The open ends of carbon tubes on a flying camera mount need closing, to keep dirt out and cover the sharp cut edge. The tube is 25 mm outside and 23.5 mm inside, and its bore is free for at least 25 mm. The plug goes in by hand and must stay there under rotor vibration with no adhesive. Some tubes are closed at both ends. It should not stand out sideways past the tube, nor more than 6 mm beyond its end. It is used outdoors, and 4,000 are needed a year.

Grip without glue calls for a soft part larger than its hole, so this is a thermoplastic elastomer, injection-moulded.

The spigot is 10 mm deep and 24.5 mm across at the head, 1 mm more than the bore. A draft of 0.6° brings it to 24.3 mm at its tip, where a 0.6 mm chamfer helps it start. Its wall is about 2 mm, thin enough to give way under a thumb.

The head is 4 mm high and as wide as the tube, so it covers the cut edge without standing out. Its outer edge is rounded by 2.5 mm. The plug is hollow from inside, which keeps the wall even for moulding. The head has no hole: one of 8 mm would let dust and small grit in, and even one of 1 mm would pass dust and fine sand. When the second end of a tube is closed, air gets out through a groove along the spigot, 2 mm wide and about 1 mm deep, until the head meets the tube's end and covers it. The groove leaves about 1 mm of wall and takes under 3% of the spigot's girth, so the grip hardly changes. The mould parts under the head.

The part in CadQuery (millimetres):

```python
"""Tube plug."""

from math import radians, tan
import cadquery as cq

TUBE_D, TUBE_BORE = 25, 23.5  # roll-wrapped carbon fibre
PLUG_DRAFT = 0.6
PLUG_HEAD, PLUG_DEEP, PLUG_WALL, PLUG_VENT, PLUG_EDGE, PLUG_GRIP = 4, 10, 2, (2, 1), 2.5, 1  # the soft spigot is oversize; its vent has a width and depth


def corners(profile):
    """The half section (radius, z) of a round piece; a third number is the corner's chamfer."""
    points = []
    for k, (r, z, *edge) in enumerate(profile):
        here = cq.Vector(r, z)
        sides = [cq.Vector(*profile[j % len(profile)][:2]) for j in (k - 1, k + 1)]
        points += [here + (side - here).normalized() * edge[0] for side in sides] if edge else [here]
    return [(p.x, p.y) for p in points]


root, taper, (width, depth) = (TUBE_BORE + PLUG_GRIP) / 2, tan(radians(PLUG_DRAFT)), PLUG_VENT
section = corners([(0, PLUG_HEAD), (0, PLUG_HEAD - PLUG_WALL), (root - PLUG_WALL - 0.2, PLUG_HEAD - PLUG_WALL, 0.6), (root - PLUG_WALL, -PLUG_DEEP),
                   (root - PLUG_DEEP * taper, -PLUG_DEEP, 0.6), (root, 0), (TUBE_D / 2, 0), (TUBE_D / 2 - PLUG_HEAD * taper, PLUG_HEAD)])
vent = cq.Workplane("XY", origin=(root, 0, -PLUG_DEEP)).box(2 * depth, width, 2 * PLUG_DEEP)
plug = (
    cq.Workplane("XZ")
    .polyline(section)
    .close()
    .revolve(360, (0, 0, 0), (0, 1, 0))
    .faces(">Z")
    .edges()
    .fillet(PLUG_EDGE)
    .cut(vent)  # the vent ends under the head, which covers it
)

result = plug
```
